Each front wheel of an indoor robot base is driven by its own gearmotor. This part hangs the motor from the frame. Forty are needed a year.

Datum: the wheel axis and the motor's flange face.
- Above: a 40 mm square steel tube, centred over the axis, its underside 109 mm up.
- Motor: inboard of its face; 40 mm pilot, 3 mm high; four M5 threads, 10 deep, on a 52 mm circle at 45 degrees.
- The motor's shaft is 17 mm thick at the face and stands out 52.5 mm. Only 24 mm is free behind the motor, which must still be removable.
- Wheel: 152 mm across, inner face 16 mm outboard, centre 41 mm outboard.
- Loads: 600 N upward at the wheel's centre, 400 N sideways at the floor.
- Nothing lower than 38 mm under the axis. Below the motor, 40 mm under the axis, lies a belly plate, which can be unscrewed.

The motor cannot be drawn back 52.5 mm when only 24 is free, so it must leave downward. I cut a 21 mm slot from the pilot bore out through the bottom; the motor backs off its 3 mm pilot and drops, shaft and all.

The plate is laser-cut S235, 10 mm thick, welded on edge under the tube. Its upper end is 40 mm wide, like the tube. There the wheel load gives 600 × 0.036 = 22 N m and the side load 400 × 0.185 = 74 N m. Over a section of 667 mm³ that is about 143 MPa, against a yield of 235.

With M5 heads 5 mm high, 10 mm is also the most that fits: 1 mm remains to the wheel. Round the motor the plate is a disc of 36 mm radius, which leaves 7 mm outside the screw holes. The bore is 40.3 mm, a fit that a laser can cut.

The model, in FreeCAD:

```python
"""Front motor plate, drawn lying flat: z runs outboard along the wheel axis from the motor's flange face, and y points up."""

import math
import FreeCAD as App
import Part
from FreeCAD import Vector

Z = Vector(0, 0, 1)
sin, cos = (lambda degrees, f=f: f(math.radians(degrees)) for f in (math.sin, math.cos))


def circle_of(count, diameter, start=0):
    return [(diameter / 2 * cos(start + 360 * k / count), diameter / 2 * sin(start + 360 * k / count)) for k in range(count)]


WHEEL_D = 152
CLEAR = {2.5: 2.9, 3: 3.4, 4: 4.5, 5: 5.5, 6: 6.6, 8: 9}  # ISO 273, medium
TUBE = 40
RAIL_Z = 205
UNDER_FRAME = RAIL_Z - TUBE / 2
MOTOR_PLATE = 10
MOTOR_HOLES = circle_of(4, 52, 45)


def lobe(radius, reach, width, turn=0):
    """Sketch of a disc that runs out on tangents to a straight end, toward -v."""
    half = width / 2
    angle = math.degrees(math.atan2(-reach, half) + math.acos(radius / math.hypot(reach, half)))
    u, v = radius * cos(angle), radius * sin(angle)
    arc = Part.Arc(Vector(u, v, 0), Vector(0, radius, 0), Vector(-u, v, 0)).toShape()
    lines = Part.makePolygon([Vector(-u, v, 0), Vector(-half, -reach, 0), Vector(half, -reach, 0), Vector(u, v, 0)])
    face = Part.Face(Part.Wire([arc] + lines.Edges))
    return face.rotated(Vector(0, 0, 0), Z, turn)


def make_plate(sketch, thickness, *drillings):
    """A flat plate with groups of holes, each a diameter and its centres."""
    plate = sketch.extrude(Z * thickness)
    for diameter, centres in drillings:
        for x, y in centres:
            plate = plate.cut(Part.makeCylinder(diameter / 2, thickness, Vector(x, y, 0)))
    return plate


top = UNDER_FRAME
width = TUBE

part = make_plate(lobe(36, top - WHEEL_D / 2, width, 180), MOTOR_PLATE, (40.3, [(0, 0)]), (CLEAR[5], MOTOR_HOLES))
part = part.cut(Part.makeBox(21, 40, MOTOR_PLATE, Vector(-10.5, -40, 0)))  # the shaft drops out here

result = part
Part.show(result)
```
